The bladed half of the suction fan's rotor in a robot vacuum cleaner. Datum: fan axis and the inner face of the fan's cover, depths downward.

- It hangs on a motor shaft: 3 mm, knurled, ending at 8.0.
- A separate shroud ring, 56 across with a 24 mm inlet, is joined to the blades at 8.0. This part must centre it.
- The scroll's nearest wall is 30.5 from the axis.
- Air comes up through the inlet and leaves at the rim.
- 15,000 rpm, clockwise from above; 0.01 bar of suction; motor torque 0.005 N m, 0.012 at the peak.
- Filtered air at room temperature. The finished rotor must be balanced.
- 50,000 a year.

Suction comes from tip speed. At a radius of 28 mm and 15,000 rpm the rim runs at 44 m/s, and half of ρu² is 1.16 kPa, just over the 0.01 bar. The scroll is then still 2.5 mm away.

Stress is small, of the order of ρu² = 1050 × 44² = 2 MPa, so light ABS will do, and it welds well to a shroud of the same plastic.

The back is a disc 1.2 mm thick, 1 mm below the cover. Nine vanes stand on it, 5.8 mm high and swept back against the rotation. They begin at the inlet's radius. Each ends in a tenon 0.4 mm high, which centres the shroud and is welded into it.

The hub's bore is 2.98 mm for the knurled shaft, which bottoms in it and so sets the height. A small hole lets the air out during pressing. Nicks in the back's rim balance the rotor.

The model, in CadQuery:

```python
"""Impeller. It turns clockwise, seen from above, and its vanes sweep back. The shaft bottoms in its hub. The welded rotor is balanced by nicking the rim of its back.
z points up, and the inner face of the fan's cover lies at z = 61, so a depth below it is 61 - z."""

import math
import cadquery as cq

LEAD_IN = 0.3
RIB_ROOT_R = 0.6
IMPELLER_R = 28
EYE_R = 12
VANES = 9


def tan(degrees):
    return math.tan(math.radians(degrees))


def step(start, length, angle):
    return start[0] + length * math.cos(math.radians(angle)), start[1] + length * math.sin(math.radians(angle))


def turned(*profile, at=(0, 0), start=0, angle=360):
    """The solid that a profile of (radius, z) gives about an upright axis."""
    return (
        cq.Workplane("XZ")
        .polyline(profile)
        .close()
        .revolve(angle, (0, 0, 0), (0, 1, 0))
        .rotate((0, 0, 0), (0, 0, 1), start)
        .translate((at[0], at[1], 0))
    )


VANE_Z, BACK_Z = (53, 58.8), 60
TENON_R, TENON_W, TENON_H = (15, 25), 0.9, 0.4

# The middle line of a vane
ends = step((0, 0), EYE_R, 0), step((0, 0), IMPELLER_R - 0.8, 60)
middle = cq.Edge.makeThreePointArc(cq.Vector(*ends[0]), cq.Vector(*step((0, 0), 20, 35)), cq.Vector(*ends[1]))
centre, middle_r = middle.arcCenter().toTuple()[:2], middle.radius()
start = math.degrees(math.atan2(ends[0][1] - centre[1], ends[0][0] - centre[0]))
sweep = math.degrees(middle.Length() / middle_r)


def strip(root_w, tip_w, z0, z1):
    """A wall along the middle line, root_w wide at z0 and tip_w wide at z1."""
    return turned(
        (middle_r - root_w / 2, z0),
        (middle_r + root_w / 2, z0),
        (middle_r + tip_w / 2, z1),
        (middle_r - tip_w / 2, z1),
        at=centre, start=start, angle=sweep,
    )


def vane(width, draft):
    """A vane with round ends that narrows by the draft away from the back."""
    tip_w = width - 2 * (VANE_Z[1] - VANE_Z[0]) * tan(draft)
    half = (0, VANE_Z[1]), (width / 2, VANE_Z[1]), (tip_w / 2, VANE_Z[0]), (0, VANE_Z[0])
    return (
        strip(width, tip_w, VANE_Z[1], VANE_Z[0])
        .union(turned(*half, at=ends[0], start=start + 180, angle=180))
        .union(turned(*half, at=ends[1], start=start + sweep, angle=180))
    )


def tenon():
    """A tenon on each vane centres the shroud and is welded into it."""
    ring = (
        cq.Workplane("XY", origin=(0, 0, VANE_Z[0] - TENON_H))
        .circle(TENON_R[1])
        .circle(TENON_R[0])
        .extrude(TENON_H)
    )
    return strip(TENON_W, TENON_W, VANE_Z[0], VANE_Z[0] - TENON_H).intersect(ring)


impeller = turned(
    (0, BACK_Z),
    (IMPELLER_R, BACK_Z),
    (IMPELLER_R, VANE_Z[1]),
    (5.5, VANE_Z[1]),
    (3.4, VANE_Z[1] - 1.6),
    (2.9, VANE_Z[0] - 1.2),
    (0, VANE_Z[0] - 1.2),
)

blade = vane(1.2, 1.2)
for k in range(VANES):
    impeller = impeller.union(blade.rotate((0, 0, 0), (0, 0, 1), 360 * k / VANES))

# The roots of the vanes, without the edges of the hub and the rim
impeller = (
    impeller.edges("%CIRCLE")
    .filter(lambda edge: abs(edge.Center().z - VANE_Z[1]) < 0.01)
    .filter(lambda edge: round(edge.radius(), 3) not in (5.5, IMPELLER_R))
    .fillet(RIB_ROOT_R)
)

peg = tenon()
for k in range(VANES):
    impeller = impeller.union(peg.rotate((0, 0, 0), (0, 0, 1), 360 * k / VANES))

# The shaft's bore with its lead-in, and the small hole through its bottom
impeller = impeller.cut(
    turned(
        (0, BACK_Z),
        (2.98 / 2 + LEAD_IN, BACK_Z),
        (2.98 / 2, BACK_Z - LEAD_IN),
        (2.98 / 2, VANE_Z[0]),
        (1.2 / 2, VANE_Z[0]),
        (1.2 / 2, VANE_Z[0] - 1.2),
        (0, VANE_Z[0] - 1.2),
    )
)

result = impeller
```
